- Keeps a pawl against its ratchet in a hoist's gearbox, with about 5 N at 25 mm from the pawl's axis.
- Origin: the pawl pin's axis, at the face of the pin's collar; z points to the pawl.
- The pin is 19 mm thick from z 0 to 9.2. The pawl, free to turn, fills z 9.4 to 17.
- The pawl's arm points along −y. Its back is flat at x +6, and the push must go toward −x.
- To react against: a fixed round boss, about 18.5 mm across, centred at x +22, y −26.
- A gear turns beyond z 23.5.
- Each ratchet tooth swings the pawl out by about 8°, 59 times a second while lifting.
- It sits above the gear oil, and is wetted by what the gears and the ratchet throw up. Quantity: 3,000 a year.

The pin already offers a 19 mm arbor beside the pawl, so a torsion spring coiled round it needs no further seat. Fitted, its bore is 20 mm, and the coil is 7 mm high in the 9.4 mm between collar and pawl.

One leg runs straight down and lies against the fixed boss. The other crosses to the pawl's back, bends through 90° and runs along the pin's direction over the pawl's full thickness, so it can't slip off the edge as the pawl floats.

The wire is 1.4 mm thick with 3.6 turns, wound up by 45° when fitted. That gives 206,000 × 0.189 × 0.785 / 242 = 126 N mm, or 5 N at 25 mm. The wire then bends at 126 / 0.269 = 470 MPa, and at 550 MPa when a tooth swings the pawl out by 8° more. Spring steel bears this. Because splashed oil keeps it wet, it needs no coating.

CAD program (build123d, mm):

```python
"""Pawl spring. One leg lies against the fixed boss beside it, the other hooks over the pawl's back.

Drawn as fitted: it is made with 45 degrees less winding, and its bore is then 20.8.
The face of the pin's collar is at z 116.5 here.
"""

from math import cos, radians, sin
from build123d import *

RATCHET = (125.9, 133.5)
PAWL_BOSS = 113
PAWL_SPRING_SEAT = PAWL_BOSS + 3.5
PAWL_SPRING = (1.4, 10.7, 3.2, 3 * 360 + 215.5, (PAWL_SPRING_SEAT + 0.8, RATCHET[0] - 3), [(32,), (21, 90, 90, 3, 8)])


def polar(r, angle):
    return r * cos(radians(angle)), r * sin(radians(angle))


def spring_path(spring):
    """The wire's centre line: first leg, coil, second leg, each leg from the coil outward."""
    _, radius, start, wound, (z0, z1), legs = spring
    coil = Pos(0, 0, z0) * Rot(0, 0, start) * Edge.make_helix((z1 - z0) * 360 / wound, z1 - z0, radius)
    paths = []
    for root, heading, (length, *bend) in zip((coil @ 0, coil @ 1), (Vector(polar(1, start - 90)), Vector(polar(1, start + wound + 90))), legs):
        edges = [Edge.make_line(root, root + heading * length)]
        if bend:
            side, angle, r, beyond = bend
            toward = Vector(0, 0, 1).cross(heading).normalized().rotate(Axis((0, 0, 0), heading), side)
            edges.append(Edge.make_tangent_arc(edges[0] @ 1, heading, edges[0] @ 1 + heading * r * sin(radians(angle)) + toward * r * (1 - cos(radians(angle)))))
            edges.append(Edge.make_line(edges[1] @ 1, edges[1] @ 1 + (edges[1] % 1) * beyond))
        paths.append(edges)
    return paths[0], coil, paths[1]


spring = PAWL_SPRING

first, coil, second = spring_path(spring)
quarters = round(spring[3] / 90)
with BuildPart() as part:
    with BuildSketch(Plane(first[-1] @ 1, z_dir=first[-1] % 1)):
        Circle(spring[0] / 2)
    sweep(path=Wire([*first[::-1], *[coil.trim(k / quarters, (k + 1) / quarters) for k in range(quarters)], *second]))

result = part.part
```
